- Encloses the battery on the back of a child's exoskeleton and leads its cables up into the electronics box.
- Datum: the back plate's rear face is z = 0, z rearward; y up from the hip axis, x from the middle.
- Battery in its cage: 141 mm wide, y 95 to 167; cables tied on top reach z = 55.
- Two ribs on the plate: 10 mm wide, 22 mm high, centred at x = ±76, y 46 to 225.
- Handle brackets: from x = ±81 outward, y from 173 up. Their screws' heads stand 3.3 mm proud of the ribs' inner faces, at y = 180 and 217, z = 11.
- Below: meets the pelvis lid at y = 70, 218 mm wide and 56 mm deep. The lid's end is open toward the cover, and its rear corners are square but for a 2 mm chamfer.
- Above: meets the box at y = 227, round a cable opening 84 mm wide that reaches z = 54.
- Four M4 screws come through the plate at (±119, 144) and (±106, 88).
- Therapists lean on it and wipe it.
- 50 a year.

The cover has to change section twice on its way up, so it is printed in PA12 as one faceted shell, 1.6 mm thick, and painted. Only the flanks between y = 150 and 171 are thinner, down to 1.1 mm, because they slope at about 46° and the 1.6 mm is measured across the back.

It starts at the pelvis lid's width and depth and widens to 256 mm at y = 150. That width takes in the 13 mm bosses round the outer screws, whose edges lie 125.5 mm from the middle. At the battery's middle it leaves about 17 mm over the tied cables, so a therapist leaning on it doesn't press on them.

The cover's rear corners are cut off where the lid's are square. A plain lower end would leave a hole of about 2 cm² at each side, and water from wiping could run in on the electronics. So a flange 1.6 mm thick, from y = 70 to 71.6, fills both corners. It has the lid's 2 mm chamfer and stays 0.2 mm inside the lid's outline, so that its edge doesn't stand proud. Only the joint itself stays open, 0.4 mm wide, as at the box.

At y = 171 it steps in to a neck 134 mm wide. The neck passes between the two ribs with 4 mm to each side, or 0.7 mm at the heads of the brackets' screws, and stays clear of the handle brackets, yet covers the 84 mm cable opening. It ends 0.4 mm short of the box.

Where the ribs cross the walls, slots give them 0.6 mm of play. The screws enter from the plate's front into inserts, so the outside has no screw holes to collect dirt.

The part in build123d (millimetres):

```python
"""Battery cover. x and y are the brief's; z is measured from the hip axis, so the back plate's rear face lies at z = 117."""

import math
from build123d import *

SWAY_BACK = 103
CUT_PLAY = 0.6
CARRIER_Z = (36, 44)


def paired(points):
    """Each point and its twin across the y axis."""
    return [(k * x, y) for x, y in points for k in ((1, -1) if x else (1,))]


SKIN = 1.6
BACK_Z = 114.5
BACK_T = 2.5
INSIDE_Z, PELVIS_Z = BACK_Z + BACK_T, SWAY_BACK + CARRIER_Z[0]
RIB_X = 76
RIB_W = 10
RIB_Y = (46, 225)
WAIST_Y = 70
SHOULDER_Y = 171
BOX_Y = (227, 410)
BATTERY_COVER = [(WAIST_Y, 109, 173), (150, 128, 196), (SHOULDER_Y, 106, 190)]  # y, half width, rear face
NECK_HALF = 67
NECK_Z = 172
BATTERY_COVER_BOLTS = paired([(119, 144), (106, 88)])
LID_CHAMFER, FLANGE_INSET = 2, 0.2  # the flange at the waist stays so far inside the pelvis lid's outline
ON_FACE = (Align.CENTER, Align.CENTER, Align.MIN)


def level(points, z):
    return [(x, y, z) for x, y in points]


def posts(points, d, z0, z1, mode=Mode.ADD):
    with Locations(*level(points, z0)):
        Cylinder(d / 2, z1 - z0, align=ON_FACE, mode=mode)


def slab(sketch, z0, z1, mode=Mode.ADD, plane=Plane.XY):
    extrude(plane.offset(z0) * sketch, z1 - z0, dir=plane.z_dir, mode=mode)


def outline(corners):
    """A closed outline through corners (x, y, radius)."""
    with BuildSketch(mode=Mode.PRIVATE) as sketch:
        Polygon(*[c[:2] for c in corners], align=None)
        for x, y, r in corners:
            if r:
                fillet(sketch.vertices().sort_by_distance((x, y, 0))[0], r)
    return sketch.sketch


def panel(x0, x1, y0, y1, r=0):
    return outline([(x0, y0, r), (x1, y0, r), (x1, y1, r), (x0, y1, r)])


def about_y(half):
    return half + [(-x, y, r) for x, y, r in half[::-1]]


def inset(corners, by):
    """The corners of an anticlockwise outline, moved inward."""
    moved = []
    for before, (x, y, r), after in zip(corners[-1:] + corners[:-1], corners, corners[1:] + corners[:1]):
        a, b = (Vector(x, y) - Vector(before[:2])).normalized(), (Vector(after[:2]) - Vector(x, y)).normalized()
        shift = Vector(-a.Y - b.Y, a.X + b.X) * (by / (1 + a.dot(b)))
        moved.append((x + shift.X, y + shift.Y, r and max(r - math.copysign(by, a.cross(b).Z), 1.5)))
    return moved


def facets(y, half, rear, wall):
    """A section of the battery cover across the back, with its rear corners cut off."""
    corners = about_y([(half, INSIDE_Z - 2 * wall, 0), (half, rear - 44, 3), (half - 7, rear - 12, 3), (half - 26, rear, 3)])
    return Plane.XZ.offset(-y) * outline(inset(corners, wall))


waist, widest, shoulder = BATTERY_COVER
flange_half, flange_rear = waist[1] - FLANGE_INSET, waist[2] - FLANGE_INSET
flange = about_y([(flange_half, flange_rear - 50, 0), (flange_half, flange_rear - LID_CHAMFER, 0), (flange_half - LID_CHAMFER, flange_rear, 0)])
with BuildPart() as part:
    loft([facets(*row, 0) for row in BATTERY_COVER], ruled=True)
    extrude(Plane.XZ.offset(-WAIST_Y) * outline(flange), SKIN, dir=(0, 1, 0))  # closes the corners of the pelvis lid's open end
    extrude(facets(SHOULDER_Y, NECK_HALF, NECK_Z, 0), BOX_Y[0] - SHOULDER_Y - 0.4, dir=(0, 1, 0))
    loft([facets(*row, SKIN) for row in (waist, widest, (shoulder[0] - SKIN, shoulder[1] + 1, shoulder[2]))], ruled=True, mode=Mode.SUBTRACT)
    extrude(facets(SHOULDER_Y - 5, NECK_HALF, NECK_Z, SKIN), BOX_Y[0] - SHOULDER_Y + 5, dir=(0, 1, 0), mode=Mode.SUBTRACT)
    for x in (RIB_X, -RIB_X):
        slab(panel(x - RIB_W / 2 - CUT_PLAY, x + RIB_W / 2 + CUT_PLAY, *RIB_Y), INSIDE_Z, PELVIS_Z + CUT_PLAY, Mode.SUBTRACT)
    posts(BATTERY_COVER_BOLTS, 13, INSIDE_Z, INSIDE_Z + 8)
    posts(BATTERY_COVER_BOLTS, 5, INSIDE_Z, INSIDE_Z + 8, Mode.SUBTRACT)

result = part.part
```
